The side skins of a vacuum oven are screwed on well above their lower edges. Something must hold each lower edge to the base without more screws.
- Datum: the top of the base's side flange, at the skin's inner face; x inward, z up.
- The flange is 1.2 thick, lies against the skin and is 407 long. Parts close beside it on the pan's floor reach up to 21.3 below its top.
- The skin is 0.8 mm painted steel, flat here, and nothing may show on its outside.
- Each skin is lowered into place over its last 18 mm, by a fitter who can't see the flange.
- The part stays on the skin, and resists a hand that pulls the edge outward. It carries no weight.
- Posts inside the base begin at x 10.
- Left and right skins need one each: 800 a year.

The skin already moves down as it goes on, so a strip that drops behind the flange can lock its edge with no further work. The strip is folded from 0.8 mm DC01 steel, the same as the skin, and is spot welded to it before both are powder coated. Ordinary spot welds would dent the skin's outside, and the coat wouldn't hide it. So a broad, flat copper electrode bears on that side, and any mark left is sanded flush before coating.

A flat band 14 high takes the welds. Below it the strip steps in by 1.8: the flange's 1.2 and 0.6 of play for paint and bending errors. It then runs straight down for 9 behind the flange, which keeps the edge from being pulled out.

The last 6 flare inward by another 1.8. That opens the mouth to 3.6 for a flange of 1.2, so the strip finds its way unseen. In all it reaches 15 below the flange's top, and so comes free within the 18 mm lift.

At 396 long it holds nearly the whole edge, where short hooks would let the thin skin bulge between them. Its section is constant, so the same piece turned round serves the other side.

The part in OpenSCAD (millimetres):

```openscad
// Side hook. The left one, on the side's inner face, about the top of the base's flange. It drops behind that flange as the side is lowered.

$fn = 96;

COVER_T = 0.8;
CHASSIS_T = 1.2;
HOOK_L = 396;
HOOK_LAP = 14;
HOOK_RAMP = 6;
HOOK_GRIP = 9;
HOOK_SET = CHASSIS_T + 0.6;
HOOK_FLARE = 1.8;

function way(a, b) = (b - a) / norm(b - a);
function left(w) = [-w.y, w.x];

// Arc about a bend at p, between the ways u and v, on the face that lies d left of the path.
function bend(p, u, v, d, t) =
    let (
        turn = atan2(cross(u, v), u * v),
        s = sign(turn),
        r = s > 0 ? 2 * t : t,
        centre = p + s * r * (left(u) + left(v)) / (1 + u * v),
        start = atan2(u.y, u.x),
        steps = ceil($fn * abs(turn) / 360)
    )
    [for (i = [0 : steps])
        let (a = start + turn * i / steps)
        centre - (s * r - d) * [-sin(a), cos(a)]];

// One face of the folded sheet, d left of the path.
function face(points, d, t) =
    let (
        n = len(points) - 1,
        ways = [for (i = [0 : n - 1]) way(points[i], points[i + 1])]
    )
    concat(
        [points[0] + d * left(ways[0])],
        [for (i = [1 : n - 1]) each bend(points[i], ways[i - 1], ways[i], d, t)],
        [points[n] + d * left(ways[n - 1])]
    );

// Section of a folded sheet: the metal lies left of the path, with inside radius t.
module bent(points, t) {
    inner = face(points, t, t);
    polygon(concat(
        face(points, 0, t),
        [for (i = [len(inner) - 1 : -1 : 0]) inner[i]]
    ));
}

low = -HOOK_GRIP - HOOK_RAMP;
section = [
    [0, HOOK_RAMP + HOOK_LAP],
    [0, HOOK_RAMP],
    [HOOK_SET, 0],
    [HOOK_SET, -HOOK_GRIP],
    [HOOK_SET + HOOK_FLARE, low]
];

rotate([90, 0, 0])
    linear_extrude(height = HOOK_L, center = true)
        bent(section, COVER_T);
```
